Datum: left end, mid-height.
- Carries the lower, master rail of a beam on which two tool heads travel.
- Rail: 20 mm wide, 1,570 long, M5 screws every 60 mm from 35 mm. It must be located straight, its base 38 mm in front of the uprights. Its blocks are 44 mm wide and run 4.6 mm above that base.
- Behind: four steel uprights, at 0–90, 445–595, 920–1,005 and 1,280–1,556 mm. They have M8 threads 23 mm above and below the datum at x = 20, 70, 470, 570, 940, 985, 1,305, 1,420 and 1,530, and dowel holes, reamed to 8.02 mm for 8 m6 pins, 23 mm below it at 45, 520, 962.5 and 1,475.
- Each end takes a travel stop by two M6 screws, 18 mm above and below the datum.
- Load: 270 N square to the rail's base, either way.
- One a year, in a damp lab.

Stiffness between the uprights comes first. The widest gap is 355 mm; with 38 mm of aluminium behind the rail and 70 mm of height, 270 N at mid-gap bends the bar about 0.011 mm. I start from 70 x 40 mm flat bar in 6061, sawn to 1,570 mm.

The rail lies in a seat 2 mm deep. Its lower shoulder is the reference that the rail is pushed against, and the upper side has 0.5 mm of room. Seat and screw holes are cut in one set-up, so the rail's line doesn't depend on re-clamping.

The eighteen M8 heads sit in counterbores 12 mm deep, because the blocks pass only 2.6 mm in front of the bar's face. The dowel holes are reamed to 7.97 mm from the back, so the pins stay in the bar and slip into the uprights. Tapped holes in the ends take the stops.

CAD program (build123d, mm):

```python
"""Lower bar. Its rail is the master, and bears on the seat's lower shoulder."""

from build123d import *

RIGHT, LEFT, BACK, FRONT, UP, DOWN = (Vector(v) for v in ((1, 0, 0), (-1, 0, 0), (0, 1, 0), (0, -1, 0), (0, 0, 1), (0, 0, -1)))
CUT = Mode.SUBTRACT


def grid(us, vs):
    return [(u, v) for u in us for v in vs]


def corners(u, v):
    return grid((-u, u), (-v, v))


CLEARANCE = {3: 3.4, 4: 4.5, 5: 5.5, 6: 6.6, 8: 9}
COUNTERBORE = {4: 8, 5: 10, 6: 11, 8: 15}
BEAM_X = (50, 1620)
BEAM_L, BEAM_MID = BEAM_X[1] - BEAM_X[0], sum(BEAM_X) / 2
BAR_H = 70
BAR_T = 40
RAIL_SEAT = 2
BAR_SCREW_Z = (-23, 23)
BAR_SCREW_X = {"end": (70, 120), "left pad": (520, 620), "middle": (990, 1035), "right pad": (1355, 1470, 1580)}
DOWEL_X = {name: sum(xs[-2:]) / 2 for name, xs in BAR_SCREW_X.items()}
DOWEL_L = 20
DOWEL_SEAT = 7.97
STOP_SCREW_Z = (-18, 18)
X_GUIDE = dict(w=20, h=17.5, m=5, sink=8.5, block=(44, 78, 30), skirt=4.6, holes=corners(16, 18), length=BEAM_L, count=26)  # size 20 rail
RAIL_PITCH = 60


def block(x0, x1, y0, y1, z0, z1, mode=Mode.ADD):
    with Locations(((x0 + x1) / 2, (y0 + y1) / 2, (z0 + z1) / 2)):
        Box(abs(x1 - x0), abs(y1 - y0), abs(z1 - z0), mode=mode)


def rods(d, points, way, length, mode=Mode.ADD):
    with Locations(*[Plane(origin=p, z_dir=way) for p in points]):
        Cylinder(d / 2, length, align=(Align.CENTER, Align.CENTER, Align.MIN), mode=mode)


def holes(d, points, way, depth):
    """A tapped hole has its thread's major diameter."""
    rods(d, points, way, depth, CUT)


def counterbores(m, points, way, depth, sink=None):
    holes(CLEARANCE[m], points, way, depth)
    holes(COUNTERBORE[m], points, way, sink or m + 0.5)


def on_y(points, y):
    return [Vector(u, y, v) for u, v in points]


def on_x(points, x):
    return [Vector(x, u, v) for u, v in points]


def rail_holes(guide):
    return [RAIL_PITCH * (k - (guide["count"] - 1) / 2) for k in range(guide["count"])]


BAR_DOWELS = grid([x - BEAM_MID for x in DOWEL_X.values()], BAR_SCREW_Z[:1])


def beam_bar(play):
    """Its origin is the middle of its front face. play: the room under the rail in its seat."""
    block(-BEAM_L / 2, BEAM_L / 2, 0, BAR_T, -BAR_H / 2, BAR_H / 2)
    block(-BEAM_L / 2, BEAM_L / 2, 0, RAIL_SEAT, -X_GUIDE["w"] / 2 - play, X_GUIDE["w"] / 2 + 0.5, CUT)
    holes(DOWEL_SEAT, on_y(BAR_DOWELS, BAR_T), FRONT, DOWEL_L / 2 + 2)
    holes(5, on_y(grid(rail_holes(X_GUIDE), (0,)), RAIL_SEAT), BACK, 16)
    counterbores(8, on_y(grid([x - BEAM_MID for xs in BAR_SCREW_X.values() for x in xs], BAR_SCREW_Z), 0), BACK, BAR_T, 12)
    for way, depth in ((LEFT, 15), (RIGHT, 12)):
        holes(6, on_x(grid((BAR_T / 2,), STOP_SCREW_Z), -way.X * BEAM_L / 2), way, depth)


with BuildPart() as p:
    beam_bar(0)

result = p.part
```
